A servo motor's rotor turns at up to 8,000 rpm and must be balanced in two planes to 2 g mm each, by removing metal. One of these pieces sits at each end of its magnet sleeve, which is 60 mm long. The shaft seat is 22.035 to 22.048 mm, in steel, and runs about 100 K above room temperature. The magnets reach 43 mm in diameter, and a glass band wound over them has to continue 3 mm onto each piece. Each has 8 mm of length on the shaft. The stator's bore is 45 mm. The piece must not bridge the magnets' field at their ends, and has to stay tight without a key. With 400 motors a year, 800 are needed.

Steel beside the magnets would short their field, so the ring is brass, turned from bar. It is 43 mm across, level with the magnets, and the band runs onto it without a step.

Brass grows more than the steel shaft: 22 × 9 × 10⁻⁶ × 100 = 0.02 mm. An H7 bore could start with only 0.014 mm of interference and come loose. A K7 bore, at most 22.006 mm, starts with at least 0.029 mm and keeps about 0.009 mm when hot. The ring is heated to slide on.

Twelve holes, 4 mm across and 2 mm deep, are started on a 34 mm circle in the outer face. The balancing machine only deepens them, so the drill cannot wander. Another 5 mm of depth removes 12.6 × 5 × 0.0085 × 17 = 9 g mm. The holes are then 7 mm deep, and the 8 mm thickness leaves 1 mm under them. The machine therefore needs a 140° drill, whose point is 0.7 mm long: an ordinary 118° point is 1.2 mm long and would break through to the sleeve.

The part in build123d (millimetres):

```python
"""Balance ring. Origin in the face that bears on the sleeve."""

from math import cos, radians, sin
from build123d import *

LEAD_IN = 0.5
CORE_SEAT_D = 22
CORE_D = 37
MAGNET_T = 3
BALANCE_T = 8
TRIM_HOLES, TRIM_CIRCLE, TRIM_D, TRIM_DEPTH = 12, 34, 4, 2
ROTOR_D = CORE_D + 2 * MAGNET_T


def C(size):
    """Marks a corner as chamfered."""
    return ("chamfer", size)


def polar(radius, angle):
    return (radius * cos(radians(angle)), radius * sin(radians(angle)))


def circle_of(d, count, start):
    return [polar(d / 2, start + k * 360 / count) for k in range(count)]


def outline(corners, plane=Plane.XY):
    """A sketch through corners (x, y), each with its chamfer or radius if it has one."""
    with BuildSketch(plane) as sketch:
        with BuildLine():
            Polyline(*[c[:2] for c in corners], close=True)
        make_face()
        for kind, size in sorted({c[2] for c in corners if len(c) > 2}):
            marked = [Vector(c[:2]) for c in corners if c[2:] == ((kind, size),)]
            vertices = [v for v in sketch.vertices() if any((Vector(v) - m).length < 1e-4 for m in marked)]
            (chamfer if kind == "chamfer" else fillet)(vertices, size)
    return sketch.sketch


def section(corners):
    """Half section of a turned piece through corners (diameter, z)."""
    return outline([(d / 2, *rest) for d, *rest in corners], Plane.XZ)


def ring_section(outside, bore, length, edge):
    return section([(bore, 0, C(edge)), (outside, 0, C(edge)), (outside, length, C(edge)), (bore, length, C(edge))])


def facing_rear(points, z):
    return [Location((x, y, z)) for x, y in points]


TRIM_POINTS = circle_of(TRIM_CIRCLE, TRIM_HOLES, 0)

with BuildPart() as ring:
    revolve(ring_section(ROTOR_D, CORE_SEAT_D, BALANCE_T, LEAD_IN), Axis.Z)
    with Locations(*facing_rear(TRIM_POINTS, BALANCE_T)):
        Hole(TRIM_D / 2, TRIM_DEPTH)

result = ring.part
```
